Job: grip one chip lead from both faces and carry 1 A to the circuit board, at 150 °C, for 10,000 openings. Sizes are y from the socket's middle and z from the board's face.

- Lead: foot y 5.15–5.95, underside z 10.9, 0.10–0.25 mm thick. Grip at least 0.3 N; when open, clear y 6.0.
- Plastic base: comb slot 0.42 mm wide, y 4.75–7.1, above z 8; floor slot 0.45 mm wide, out to y 12.75, bottom z 2.6. Below it is a pocket 3.2 mm long about y 10.48, 0.35 mm wide, down to z 1.2. A hole through the pocket's floor at y 9.53 lets the tail out to the board; at its narrowest it is 0.62 mm along y and 0.37 mm across. The contact is pushed in from above and must stay put.
- Board: 1.6 mm thick, 0.8 mm plated hole at y 9.53.
- Cam: meets the contact's top at y 10.3–10.9, z 11.8, and pushes it 1.3 mm outward while descending.
- Neighbours stand at 1.27 mm pitch.
- Quantity: 1.4 million a year.

At 1.4 million a year in a 0.42 mm slot, a flat blank is the natural form: 0.3 mm beryllium copper, stamped from mill-hardened strip that yields at 1,100 MPa, with no bends.

A fixed arm puts a pad under the lead. A moving arm brings a nose down on top, so the grip closes within the contact. The idle nose hangs 0.35 mm inboard of the pad, leaving room for a punch, and 0.22 mm below its face for preload.

The cam's 1.3 mm would overstress a short straight beam, so an S-shaped spring, 0.38 to 0.55 mm wide, joins foot and lever. I estimate 645 MPa when open; life is to be tested. Grip should be 0.31 N or more, but a slightly undersized blank could fall to 0.25 N on the thinnest lead.

Two pairs of barbs hold the root. The toe above it takes the insertion push. The tail is 0.5 mm wide and tapers at its tip.

The part in build123d (millimetres):

```python
"""Inner contact."""

from math import asin, atan2, hypot, tan
from build123d import *

PITCH = 1.27
STRIP, PUNCH_R, BLEND_R = 0.3, 0.15, 0.35  # 0.12 of play in the comb
TOE_Y, TOE_Z = 12.6, 4.3
HEEL_Y, SOLE_Z, INSTEP_Z = 4.85, 2.6, 3.3
TAIL_IN, TAIL_OUT = 7.5 * PITCH, 9 * PITCH
TAIL_W, TAIL_L, TAIL_TIP = 0.5, 2.5, 0.3  # for plated holes of 0.8 in a 1.6 board
ROOT_Y = (TAIL_IN + TAIL_OUT) / 2
ROOT_W, ROOT_Z = 3.2, 1.35  # it reaches under the toe, on which the contact is pressed in
BARBS, BARB_R, RELIEF = [(2.1, 0.15), (1.7, 0.1)], 0.05, 0.1  # height and bite before rounding
PAD_IN, PAD_OUT, PAD_Z, PAD_H = 5.5, 5.95, 10.9, 0.6
BOW_Y, BOW_R, BOW_W, CREST_W, BUTT_Y, BUTT_W = 6.25, 1.55, 0.42, 0.38, 11.4, 0.55
LEVER_Y, LOOP_Z, LOOP_R, LOOP_W = 10.9, 5.9, 0.25, 0.5
TIP_Z, TIP_R = 11.8, 0.3
ARM_Y, ARM_Z, ARM_W, NECK_W = 6.45, 8.1, 0.7, 0.45
NOSE_Z, NOSE_R, JAW_R, THROAT_Y, THROAT_Z = 11.85, 0.75, 0.1, 6.2, 11.25
JAW_GAP, PRELOAD = 0.35, 0.22  # the idle nose hangs before its pad and this far under the pad's face
NOSE_Y = PAD_IN - JAW_GAP - JAW_R


def spring_edge(belly_y, start_z, bow, loop):
    """Corners (y, z, radius) of one edge of the S-spring: round the bow, down the tangent and round the loop."""
    bow_y, loop_y, crest_z, trough_z = belly_y + bow, LEVER_Y - LOOP_W - LOOP_R, start_z + 2 * bow, LOOP_Z - loop
    run, fall = loop_y - bow_y, start_z + bow - LOOP_Z
    half = tan((atan2(fall, run) + asin((bow + loop) / hypot(run, fall))) / 2)
    return [(belly_y, start_z, bow), (belly_y, crest_z, bow), (bow_y + bow * half, crest_z, bow),
            (loop_y - loop * half, trough_z, loop), (loop_y + loop, trough_z, loop)]


def contact_outline(tail_y):
    """Corners (y, z, radius) round a contact, beginning at its barbed root and its tail."""
    neck = ROOT_W / 2 - RELIEF
    barbs = [(y, z, BARB_R) for z, bite in BARBS for y in (neck, ROOT_W / 2 + bite)]
    root = [(neck, SOLE_Z, BARB_R), *barbs, (neck, ROOT_Z, PUNCH_R)]
    tail = [(TAIL_W / 2, ROOT_Z, PUNCH_R), (TAIL_W / 2, TAIL_W - TAIL_L, BLEND_R), (TAIL_TIP / 2, -TAIL_L, 0)]
    half = [(ROOT_Y, *corner) for corner in root] + [(tail_y, *corner) for corner in tail]
    return [*[(mid - y, z, r) for mid, y, z, r in half], *[(mid + y, z, r) for mid, y, z, r in half[::-1]],
            (TOE_Y, SOLE_Z, PUNCH_R), (TOE_Y, TOE_Z, PUNCH_R),  # toe
            *spring_edge(BOW_Y, TOE_Z, BOW_R, LOOP_R + LOOP_W),
            (LEVER_Y, TIP_Z, TIP_R), (LEVER_Y - 2 * TIP_R, TIP_Z, TIP_R),  # lever
            (LEVER_Y - 2 * TIP_R, ARM_Z + ARM_W, BLEND_R), (ARM_Y + ARM_W, ARM_Z + ARM_W, BLEND_R),  # moving arm
            (THROAT_Y + NECK_W, NOSE_Z, BLEND_R), (NOSE_Y - JAW_R, NOSE_Z, NOSE_R),  # nose
            *contact_window(), (HEEL_Y, SOLE_Z, PUNCH_R)]


def contact_window():
    """Corners (y, z, radius) of the room between the moving arm and the fixed one, from the nose round to the pad."""
    return [(NOSE_Y - JAW_R, PAD_Z - PRELOAD, JAW_R), (NOSE_Y + JAW_R, PAD_Z - PRELOAD, JAW_R),  # nose
            (NOSE_Y + JAW_R, THROAT_Z, BLEND_R), (THROAT_Y, THROAT_Z, PUNCH_R),
            (ARM_Y, ARM_Z, BLEND_R), (LEVER_Y - LOOP_W, ARM_Z, BLEND_R),  # moving arm
            *spring_edge(BOW_Y - BOW_W, TOE_Z - BOW_W, BOW_R + (BOW_W + CREST_W) / 2, LOOP_R)[::-1],
            (BUTT_Y, TOE_Z - BUTT_W, PUNCH_R), (BUTT_Y, INSTEP_Z, PUNCH_R),  # the spring's root
            (HEEL_Y + NECK_W, INSTEP_Z, BLEND_R), (PAD_OUT, PAD_Z - PAD_H, BLEND_R),  # fixed arm
            (PAD_OUT, PAD_Z, JAW_R), (PAD_IN, PAD_Z, JAW_R), (PAD_IN, PAD_Z - PAD_H, 0)]  # pad


tail_y = TAIL_IN

with BuildPart() as contact:
    with BuildSketch(Plane.YZ):
        corners = contact_outline(tail_y)
        with BuildLine():
            FilletPolyline([c[:2] for c in corners], radius=[c[2] for c in corners], close=True)
        make_face()
    extrude(amount=STRIP / 2, both=True)

result = contact.part
```
